A web camera must be fixed to the top of a plastic column on a rover, and come off again with ordinary tools.

Taking the column's top as datum, in mm: it is 17 square, with a 12 square opening. Its front face has two pilot holes for 2.9 mm tapping screws, on the centre line, 6 and 14 below the top. Behind that face, inside the opening, a boss reaches almost to the axis; its top is 3 below the column's.

The camera has a round foot, 17 in diameter, with a 1/4-20 socket that belongs on the column's axis. The screw's head is 11 in diameter and 3.3 high. The camera weighs 69 g, its centre is 23 above its foot, and jolts reach 3 g. One per year.

An angle does it: a shelf under the camera and an apron down the column's front. It is laser-cut from 1.5 mm 5052-H32 sheet, which takes the bend at a radius of one thickness, then black anodised.

If the shelf lay on the column, the 3.3 mm screw head would strike the boss, 3 mm down. So the shelf stands 1.5 mm clear of the column's top, which leaves 1.2 mm under the head.

The shelf is 17 mm wide and 19 deep, so that only a sliver of the camera's foot overhangs the bend, with a 6.6 mm hole on the column's axis. The apron is 22 mm long, with 3.4 mm holes 9 and 17 below the shelf's top. A 3 g jolt is 2 N acting 32 mm above the upper hole. Across the 13.6 mm of metal left there, it makes about 13 MPa.

The part in build123d (millimetres):

```python
"""Camera bracket. z = 0 is the shelf's top, 3 above the column's; y = 0 is the apron's front face, and y points to the back."""

import math
from build123d import *

CLEAR = {1.6: 1.8, 2: 2.4, 2.5: 2.9, 3: 3.4, 4: 4.5, 5: 5.5}  # ISO 273 clearance holes
TRIPOD_HOLE = 6.6
BODY_H = 90
BODY_Z = 253
LID_Z = BODY_Z + BODY_H
SHEET_T = 1.5
STAND_W = 17
STAND_H = 94
STAND_SCREWS = (88, 80)
CAMERA_SHELF, CAMERA_APRON = 19, 22
CAMERA_Z = LID_Z + STAND_H + 2 * SHEET_T


def facing(point, way):
    """A place whose z points that way: a screw's head, a hole's mouth."""
    return Plane(point, z_dir=way).location


def angle_section(along, up, thickness, plane):
    """The edge view of an angle whose outer corner is the origin, bent to a radius of one thickness."""
    with BuildSketch(plane) as edge:
        s = math.copysign(thickness, along)
        t = math.copysign(thickness, up)
        Polygon((0, 0), (along, 0), (along, t), (s, t), (s, up), (0, up), align=None)
        fillet(edge.vertices().sort_by_distance((0, 0))[0], 2 * thickness)
        fillet(edge.vertices().sort_by_distance((s, t))[0], thickness)
    return edge.sketch


CAMERA_BRACKET_HOLES = [LID_Z + z - CAMERA_Z for z in STAND_SCREWS]

with BuildPart() as bracket:
    extrude(angle_section(CAMERA_SHELF, -CAMERA_APRON, SHEET_T, Plane.YZ), STAND_W / 2, both=True)
    with Locations((0, SHEET_T + STAND_W / 2)):
        Hole(TRIPOD_HOLE / 2)
    with Locations([facing((0, 0, z), (0, 1, 0)) for z in CAMERA_BRACKET_HOLES]):
        Hole(CLEAR[3] / 2)

result = bracket.part
```
